- Joins a thin plastic vehicle nose to a sheet-steel wall so that the nose can come off for service.
- Datum: x forward from the front axle, y left from the mid-plane, z up from the road.
- Steel wall: 1.5 mm thick, front face at x = −58.5, outer edge at y = −276.
- It has two 5.5 mm holes at y = −266, z = 520 and 555. A screwdriver reaches them from behind.
- Nose wall, ASA: near x = −45 its inner face is at y = −313 for z = 510, leaning out to −324 for z = 565. It curves inward toward the rear.
- Load: someone leans on the nose with 300 N; this side may take half.
- Rain and summer heat, with repeated removal. 200 a year.

A solid-looking block fills the corner between the two walls. I print it in ASA: it bonds to the ASA nose, stands the heat, and needs no tool at 200 a year. An infill of 40% supports the screws.

The inner part of the flat rear face lies on the steel wall. Two blind 3.8 mm pilot holes, 21 mm deep, take 4.8 × 19 tapping screws. After the 1.5 mm sheet, 17.5 mm of screw remains in the block. It is 26 mm deep, so the holes don't break through, and it extends 10 mm above and below the screw axes.

The outer side is cut to the nose's inner surface, including its lean and rear curve; only in the top 13 mm does it stand up to 3 mm clear. That leaves roughly 1,200 mm² for adhesive. Half the lean load gives 150/1,200 = 0.125 MPa on average. Peel at the edges and wear from repeated screwing are to be tested.

CAD program (FreeCAD, mm):

```python
"""Nose mount right. Bonded into the nose housing."""

import FreeCAD as App
import Part
from FreeCAD import Vector
import math

WALL = 3
SKIRT = 12
NOSE_Z = 588
NOSE_TILT = 11
NOSE_TAPER = 5.1  # the sides close in by NOSE_TAPER degrees
HOUSING_ROWS = [(SKIRT, -101, 341), (-94 + WALL * 0.3, -48, 316)]  # height, rear, half width
BULKHEAD_X = (-60, 140)
BULKHEAD_T = 1.5
NOSE_SCREWS = [(266, 520), (266, 555)]


def slab(x0, x1, y0, y1, z0, z1):
    return Part.makeBox(x1 - x0, y1 - y0, z1 - z0, Vector(x0, y0, z0))


def rod(d, start, end):
    way = end - start
    return Part.makeCylinder(d / 2, way.Length, start, way)


NOSE = App.Placement(Vector(0, 0, NOSE_Z), App.Rotation(Vector(0, 1, 0), NOSE_TILT))


def nose_plan(row, inset):
    """The rear right corner of the nose's outline at one height, moved inward by inset."""
    z, rear, half = row
    taper = math.radians(NOSE_TAPER)
    gap = inset * 1.01
    radius = 24 - gap

    def side(x, inward):
        return -half + (x - rear) * math.tan(taper) + inward / math.cos(taper)

    # The rear wall leans, so it moves inward by more than inset
    back = rear + inset * 0.1 + gap
    front = rear + 120
    inner = -half + 140
    centre = Vector(back + radius, side(back + radius, gap + radius), z)

    def on_arc(angle):
        return centre + Vector(radius * math.cos(angle), radius * math.sin(angle), 0)

    start, end = math.pi, 1.5 * math.pi + taper
    a, crest, b = on_arc(start), on_arc((start + end) / 2), on_arc(end)
    c = Vector(front, side(front, gap), z)
    d = Vector(front, inner, z)
    e = Vector(back, inner, z)
    return Part.Wire([
        Part.Arc(a, crest, b).toShape(),
        Part.LineSegment(b, c).toShape(),
        Part.LineSegment(c, d).toShape(),
        Part.LineSegment(d, e).toShape(),
        Part.LineSegment(e, a).toShape(),
    ])


def housing_form(inset):
    """The inside of the housing around the mount."""
    return Part.makeLoft([nose_plan(row, inset) for row in HOUSING_ROWS], True, True)


x = BULKHEAD_X[0] + BULKHEAD_T
mount = slab(x, x + 26, -322, -NOSE_SCREWS[0][0] + 10, NOSE_SCREWS[0][1] - 2 - 8, NOSE_SCREWS[1][1] + 10)
housing = housing_form(WALL)
housing.Placement = NOSE
mount = mount.common(housing)
mount = mount.cut([rod(3.8, Vector(x - 21, -y, z), Vector(x + 21, -y, z)) for y, z in NOSE_SCREWS])

result = mount
Part.show(result)
```
